This piece ties both shoulder drives of a standing android to its spine. Datum: body's middle, height of the shoulder axis, plane of the spine's back face.

- Spine, 40 wide, top at -24: M5 threads at x ±10, heights -40 and -77.
- Two bearing housings: M4 threads at x ±62 and ±79, heights ±16; 3 mm dowels at x ±85, heights ±16.
- Two plates that carry the pinions' bushes: M4 threads at x ±39, heights -31.5 and -70.5; dowels at x ±39, heights -39.5 and -64.5.

All the dowels stand out 4 mm. Each pinion must run 37.5 from its shaft, within 0.14. Leads for the neck cross from back to front just over the spine, within x ±40.

A visitor may push one shoulder backward with 400 N, 162 from the middle. 60 a year.

The gears set the task: bearing housing and pinion plate must keep their distance, so both sides' dowels go into one plate. I laser-cut it from 6 mm 6061-T6, then drill, ream and slot it on the mill in one clamping.

Each pair of dowels gets one reamed 3.02 hole and one slot, 0.8 longer than wide, that points at the hole. The spacing of the dowels may then scatter without forcing the plate or turning the housing. Screws pass clearance holes and only clamp.

The push pulls the plate away from the spine, and bends it most on the line of the spine's screws at x = 10. There 55 mm of height remain, so 400 × 152 / (55 × 6² / 6) is about 185 MPa, under the alloy's 240.

The outline is 184 wide and 107 high. Its lower corners are cut away, and a notch 108 wide, down to -20, lets the neck's leads cross.

The model, in build123d:

```python
"""Shoulder beam. y is the height from the shoulder axis; z points forward, and the face at z = 6 lies on the spine's back."""

import math
from collections import namedtuple
from functools import cache
from itertools import pairwise
from build123d import *

Y = Vector(0, 1, 0)
Z = Vector(0, 0, 1)
CUT = Mode.SUBTRACT
SHOULDER_Z = 1412


def belt(circles):
    """The face inside a belt that runs counter-clockwise round circles (x, y, r); a negative r bends it inward."""
    runs = []
    for (xa, ya, ra), (xb, yb, rb) in pairwise([*circles, circles[0]]):
        turn = math.atan2(yb - ya, xb - xa) - math.acos((ra - rb) / math.hypot(xb - xa, yb - ya))
        out = Vector(math.cos(turn), math.sin(turn))
        runs.append((Vector(xa, ya) + out * ra, Vector(xb, yb) + out * rb))
    edges = []
    for (a, b), (c, _) in pairwise([*runs, runs[0]]):
        edges += [Edge.make_line(a, b)] + ([Edge.make_tangent_arc(b, b - a, c)] if (c - b).length > 1e-6 else [])
    return Face(Wire(edges))


def rounded(corners, radius=0):
    """The face inside corners (x, y) or (x, y, r), each rounded by its r or by radius."""
    points, circles = [Vector(*c[:2]) for c in corners], []
    if sum(a.cross(b).Z for a, b in pairwise([*points, points[0]])) < 0:
        return rounded(corners[::-1], radius)
    for k, p in enumerate(points):
        r = corners[k][2] if len(corners[k]) > 2 else radius
        back, on = (points[k - 1] - p).normalized(), (points[(k + 1) % len(points)] - p).normalized()
        centre = p + (back + on) * (r / back.cross(on).length) if r else p
        circles.append((centre.X, centre.Y, math.copysign(r, on.cross(back).Z)))
    return belt(circles)


def flipped(points):
    return [(-p[0], *p[1:]) for p in points]


def paired(half):
    """A symmetric outline or path from its half on +x."""
    return flipped([p for p in half[::-1] if p[0]]) + list(half)


def pairs(*points):
    return [*points, *flipped(points)]


PITCH = {2: 0.4, 3: 0.5, 4: 0.7, 5: 0.8, 6: 1, 8: 1.25, 12: 1, 15: 1}
CLEAR = {2: 2.4, 3: 3.4, 4: 4.5, 5: 5.5, 6: 6.6, 8: 9}
SINK = 2.24  # head of an ISO 10642 screw, in diameters
LEAD_IN = 0.4
Bore = namedtuple("Bore", "at along d depth kind blind sink stretch", defaults=[None])  # stretch: between the centres of a slot's ends
POINTED = "pointed"  # a blind hole that ends in the drill's point


def bores(kind, d, spots, along, depth, blind=False, sink=0):
    """Holes that enter at spots: "plain", "tap" or "ream". sink is the diameter of a countersink."""
    return [Bore(Vector(p), Vector(along), d, depth, kind, blind, sink) for p in spots]


def sheet_holes(kind, d, spots, thick):
    """Holes through a sheet that lies on z = 0. "clear" and "sunk" take a screw of size d."""
    sink = {"sunk": SINK * d, "ream": d + LEAD_IN}.get(kind, 0)
    kind, d = ("plain", CLEAR[d]) if kind in ("clear", "sunk") else (kind, d)
    return bores(kind, d, [(x, y, thick) for x, y in spots], -Z, thick, sink=sink)


def hole_and_slot(pair, stretch):
    """Of two holes for pins, the second becomes a slot that points at the first, so that the pins' distance may scatter."""
    hole, slot = pair
    return [hole, slot._replace(kind="slot", stretch=(hole.at - slot.at).normalized() * stretch)]


def dowel_holes(pair, thick, face=0):
    """Through a sheet that goes onto two dowels with the face at this z."""
    return hole_and_slot(bores("ream", DOWEL_D + DOWEL_PLAY, [(x, y, face) for x, y in pair], -Z if face else Z, thick, sink=DOWEL_D + 2 * LEAD_IN), DOWEL_STRETCH)


def slot_body(section, length):
    """A hole's section, turned round both ends of a slot that runs along y."""
    end = Pos(0, length / 2) * Solid.revolve(section, 180, Axis.Z)
    flank = Solid.extrude(Pos(0, -length / 2) * section, Y * length)
    return end.fuse(flank, Rot(0, 0, 180) * end, Rot(0, 0, 180) * flank)


def drill(holes):
    """Cuts holes in the part that is being built. A blind thread ends in three pitches of tap drill."""
    for h in holes:
        run_out = 3 * PITCH[h.d] if h.kind == "tap" and h.blind else 0
        r, core = h.d / 2, (h.d - run_out / 3) / 2
        mouth = [(h.sink / 2, 0), (r, h.sink / 2 - r)] if h.sink else [(r, 0)]
        end = [(core, h.depth), (core, h.depth + run_out)] if run_out else []
        section = Wire.make_polygon([(u, 0, v) for u, v in [(0, 0), *mouth, (r, h.depth), *end, (0, h.depth + run_out + 0.28 * h.d * (h.blind == POINTED))]])
        if h.kind == "slot":
            add(Plane(h.at, h.stretch.cross(h.along), h.along) * slot_body(Face(section), h.stretch.length), mode=CUT)
        else:
            add(Plane(h.at, z_dir=h.along) * Solid.revolve(Face(section), 360, Axis.Z), mode=CUT)


def sheet(outline, thick, holes=(), windows=(), edge_break=0):
    with BuildPart() as plate:
        extrude(outline, thick, dir=Z)
        if edge_break:
            chamfer(plate.faces().filter_by(Plane.XY).edges(), edge_break)
        for window in windows:
            extrude(window, thick, dir=Z, mode=CUT)
        drill(holes)
    return plate.part


Servo = namedtuple("Servo", "wide long high nose collar neck spline reach screw holes thread")
LARGE = Servo(30, 65, 44, 15, 12, 1, 8, 7.5, 4, (*pairs((10, 22), (10, 44)),), 3)
Bush = namedtuple("Bush", "bore seat long flange")  # flanged, PTFE-lined; one carries the far end of each pinion, and sets its centre distance
Stage = namedtuple("Stage", "module pinion wheel square bush")
SHOULDER_STAGE, ARM_STAGE = Stage(1.25, 24, 36, 16, Bush(12, 14, 7, 20)), Stage(0.8, 20, 30, 12, Bush(8, 10, 5.5, 15))
SHOULDER_CENTRES, ARM_CENTRES = (s.module * (s.pinion + s.wheel) / 2 for s in (SHOULDER_STAGE, ARM_STAGE))
SPACER = 10  # standoffs between a servo's top and the plate over its gears, and under the boards
DOWEL_D = 3
DOWEL_PLAY = 0.02
DOWEL_STRETCH = 0.8
BEAM_T = 6
BEAM_SCREWS = pairs((10, 1335), (10, 1372))
HOUSING_END = 97
HOUSING_H = 42
HOUSING_BACK = [(x, SHOULDER_Z + z) for x in (62, 79) for z in (-16, 16)]
PINION_PLATE_T = 8
PINION_PLATE_X = HOUSING_END - LARGE.high - SPACER
PINION_PLATE_SCREWS = [(PINION_PLATE_X - PINION_PLATE_T / 2, SHOULDER_Z - SHOULDER_CENTRES + z) for z in (6, -33)]  # through the shoulder beam
HOUSING_DOWELS = [(85, SHOULDER_Z + z) for z in (-16, 16)]
PINION_PLATE_DOWELS = [(PINION_PLATE_X - PINION_PLATE_T / 2, SHOULDER_Z - SHOULDER_CENTRES + z) for z in (-2, -27)]


def lowered(spots, by):
    return [(x, z - by, *rest) for x, z, *rest in spots]


BEAM_HOLES = sheet_holes("clear", 5, lowered(BEAM_SCREWS, SHOULDER_Z), BEAM_T) + sheet_holes("clear", 4, lowered(pairs(*HOUSING_BACK, *PINION_PLATE_SCREWS), SHOULDER_Z), BEAM_T)
BEAM_HOLES += [h for pair in (HOUSING_DOWELS, PINION_PLATE_DOWELS) for spots in (pair, flipped(pair)) for h in dowel_holes(lowered(spots, SHOULDER_Z), BEAM_T, face=BEAM_T)]


@cache
def make_shoulder_beam():
    top = HOUSING_H / 2
    return sheet(rounded(paired([(45, -86), (92, -34), (92, top), (54, top), (54, -20)]), 3), BEAM_T, BEAM_HOLES)


result = make_shoulder_beam()
```
